Inside a hollow forearm, a bundle of loose wires comes out of a turning disc and must be held some way beyond it, so that the twist is spread along the wires behind. We need the piece that holds the clip.

Heights are from the disc's face, on its axis. The wires leave through a bush whose rim is Ø23 and 2 high. Two M4 threads, 8 deep, lie 12 apart on a line that passes 23 from the axis, 6 to either side. The clip is bought: for a 9 mm bundle, 12 wide, with an M5 screw 13 from the loop's centre, which lies 6.5 off the clip's seat. The loop should sit about 60 up, no more than 5 off the axis. Everything must fit in a Ø67 bore that is slid over it. The wires may pull with 20 N. There is one in each arm, 1,000 arms a year.

An angle of S355 sheet, 3 thick, laser cut and bent once, reaches from the disc to the clip. The foot is 18 × 22 with two Ø4.5 holes. Its outer corners come to 31 from the axis, inside the bore's 33.5.

The leg stands 11 from the axis and is 70 high. The outside of the bend has a radius of 6, which clears the bush's rim. A pull of 20 N at the clip gives about 36 MPa at the leg's root.

The clip's screw must stand 13 to one side for its loop to come to the middle. A tab beside the leg's end therefore carries an M5 thread, 62 up. The loop's centre then lies 4.5 from the axis. The sheet gives the thread nearly four turns, enough for a clip. Zinc plating protects it.

The model, in CadQuery:

```python
"""Clip bracket. z = 0 is the disc's face; the disc's axis stands at x = -11, y = 0."""

import cadquery as cq

CLEARANCE = {3: 3.4, 4: 4.5, 5: 5.5, 6: 6.6, 8: 9, 10: 11, 12: 13.5, 16: 18}

WIRE_CLIP_EAR, WIRE_CLIP_SCREW = 13, 5  # a cushioned loop clip; ear: from its screw to the middle of the loop

BRACKET_WIDTH, BRACKET_FOOT, BRACKET_LEG, BRACKET_T, BRACKET_HOLES = 22, 18, 70, 3, ((12, -6), (12, 6))
BRACKET_TAB = (WIRE_CLIP_EAR + 8, 16)  # beside the leg's end, so that the clip's loop lies in front of the leg's middle
BRACKET_CLIP = (WIRE_CLIP_EAR, BRACKET_LEG - BRACKET_TAB[1] / 2)

t = BRACKET_T
bracket = (
    cq.Workplane("XZ")
    .polyline([(0, 0), (BRACKET_FOOT, 0), (BRACKET_FOOT, t), (t, t), (t, BRACKET_LEG), (0, BRACKET_LEG)])
    .close()
    .extrude(BRACKET_WIDTH / 2, both=True)
)
bracket = bracket.edges(cq.selectors.NearestToPointSelector((0, 0, 0))).fillet(2 * t)
bracket = bracket.edges(cq.selectors.NearestToPointSelector((t, 0, t))).fillet(t)

tab = cq.Workplane("XY", origin=(0, 0, BRACKET_LEG - BRACKET_TAB[1])).box(t, *BRACKET_TAB, centered=False)
screw_holes = cq.Workplane("XY").pushPoints(BRACKET_HOLES).circle(CLEARANCE[4] / 2).extrude(t)
clip_thread = cq.Workplane("YZ").moveTo(*BRACKET_CLIP).circle(WIRE_CLIP_SCREW / 2).extrude(t + 2)

result = bracket.union(tab).cut(screw_holes).cut(clip_thread)
```
